Two of these flat cheeks, 22 mm apart inside, hang a folding leg under a drone's hub sheet. Datum is the leg's pivot (2.97 mm journal), x outward, y up, in mm.

The hub sheet is 1.6 thick, its underside at y = 12.1 and its rim at x = 14. A clamp stands on it out to x = 11.5. Under it, a screw head 4.5 across and 2.5 high sits at x = 9. A mount offers an M2 thread at (-15, 9) and a face at x = -18.5. A spacer has an M2 thread at (17.6, 13.5).

The open leg points 16° outward of straight down. A 3 mm pin locks it at (7.6, -26.4). Its snap clip has M2.5 threads at (-4.6, -36.7) and (-9.9, -38.2) and needs 0.5 of adjustment each way, square to the leg. Landing puts 103 N on the pin and as much on the pivot, shared by both cheeks. Light, cheap, outdoor. 8,000 a year.

All the interfaces lie in one plane, so each cheek is a routed sheet of phenolic laminate, 1.6 mm thick, light and cheap.

The top edge bears on the hub sheet's underside and butts against the mount. At the rim a 1.9 mm slot hooks 2.3 mm over the sheet. It can't reach further in, because the clamp stands 0.2 mm away. The hub sheet is laminate too and can come 0.15 mm over its size: at 1.75 mm it wouldn't enter a slot of 1.7 mm. The 1.9 mm leave such a sheet 0.15 mm of play, and one of 1.6 mm has 0.3 mm. With the hook outboard and one M2 screw inboard, the cheek is held at both ends. A notch 3.6 mm deep clears the screw head.

The pivot hole is 3.1 mm and the pin's 3.2 mm, loose enough for the pin to go in by hand. The pin presses 103 / (2 × 3 × 1.6) = 11 MPa on the holes. The clip's holes are slots with 1.2 mm of travel, so it can be set to the pinned leg.

A window lightens the middle and stops about 4.4 mm above the pin's centre. I estimate 34 MPa at its lower corner, against 50 allowed. That needs a drop test.

CAD program (CadQuery, mm):

```python
"""Side plate."""

import cadquery as cq

M2_CLEAR = 2.2
M25_CLEAR = 2.7
LEG_PIVOT_HOLE = 3.1
SHEET = 1.6
RIM_X = 97
SOCKET_W = 22
CLIP_INSERTS = (14.5, 20)  # behind the tube's axis
LEG_PIVOT_X, LEG_PIVOT_DROP, LEG_SPLAY = 83, 12.1, 16
LEG_CLIP_AT, LEG_CLIP_TRAVEL = 34, 1.2  # the clip is clamped in slots, which set it to the pinned leg
MOUNT_W = 10
MOUNT_X = 65
MOUNT_EAR_W, MOUNT_SCREW_OUT, MOUNT_SCREW_DROP = 4.5, 3, 3.1  # the side plates butt against the ears
SPACER_AF = 5
SPACER_AT = (17.6, (SOCKET_W + SPACER_AF) / 2)  # the folded leg, SOCKET_W wide at its root, lies on the spacer's flat
HOOK_GAP, HOOK_REACH, HOOK_LEAD_IN = 1.9, 2.3, 0.4  # the side plate hooks over the rim of the hub sheet, which can be 1.75 thick
HEAD_NOTCH_FROM, HEAD_NOTCH_DEPTH, HOOK_TOP = 3.8, 3.6, 16.5  # room for the head of a clamp screw
SIDE_OUTLINE = [(20, HOOK_TOP), (22, 14), (22, 1), (18, -2), (16, -13), (14, -15), (12, -28), (13, -34), (11, -38), (7, -39.5), (5.5, -38.5), (0, -40), (-1.5, -41.5), (-12, -41.5),
                (-14.5, -37.5), (-4.5, -23), (-5.5, -18), (-8, -16), (-10.5, -4), (-11, 1), (MOUNT_X - MOUNT_W / 2 + MOUNT_EAR_W - LEG_PIVOT_X, 4.5)]
SIDE_WINDOW = [(-2, -5), (6, -5), (9.5, -9), (9, -12), (7.5, -13.5), (7, -17), (8, -18.5), (7.5, -22), (1, -22), (-0.5, -18.5), (0, -16.5), (-1, -13.5), (-2.5, -12), (-4, -8)]
SIDE_CORNER = 1
LOCK_AT, LOCK_HOLE = 27.5, 3.2  # from the pivot; the window ends short of it to leave a web
MOUNT_SCREW_AT = (MOUNT_X + MOUNT_SCREW_OUT - LEG_PIVOT_X, LEG_PIVOT_DROP - MOUNT_SCREW_DROP)


def rounded(corners, radius):
    return cq.Sketch().polygon([*corners, corners[0]]).vertices().fillet(radius).reset()


top, hook = LEG_PIVOT_DROP, RIM_X - LEG_PIVOT_X - HOOK_REACH
upper_edge = [(SIDE_OUTLINE[-1][0], top), (HEAD_NOTCH_FROM, top), (HEAD_NOTCH_FROM, top - HEAD_NOTCH_DEPTH), (hook, top - HEAD_NOTCH_DEPTH), (hook, HOOK_TOP)]
hook_mouth = cq.selectors.BoxSelector((hook - 0.01, top - 0.01, 0), (hook + 0.01, top + HOOK_GAP + 0.01, SHEET))
window = cq.Workplane("XY").placeSketch(rounded(SIDE_WINDOW, SIDE_CORNER)).extrude(SHEET)

plate = (
    cq.Workplane("XY")
    .placeSketch(rounded(SIDE_OUTLINE + upper_edge, SIDE_CORNER))
    .extrude(SHEET)
    .pushPoints([(hook, top + HOOK_GAP / 2)])
    .slot2D(2 * HOOK_REACH + HOOK_GAP, HOOK_GAP)
    .cutBlind(SHEET)
)
plate = plate.edges("|Z").edges(hook_mouth).fillet(HOOK_LEAD_IN)

plate = (
    plate.cut(window)
    .pushPoints([(0, 0)])
    .circle(LEG_PIVOT_HOLE / 2)
    .cutBlind(SHEET)
    .pushPoints([MOUNT_SCREW_AT, SPACER_AT])
    .circle(M2_CLEAR / 2)
    .cutBlind(SHEET)
    .transformed(rotate=(0, 0, LEG_SPLAY))
    .pushPoints([(-back, -LEG_CLIP_AT) for back in CLIP_INSERTS])
    .slot2D(LEG_CLIP_TRAVEL + M25_CLEAR, M25_CLEAR)
    .cutBlind(SHEET)
    .pushPoints([(0, -LOCK_AT)])
    .circle(LOCK_HOLE / 2)
    .cutBlind(SHEET)
)

result = plate
```
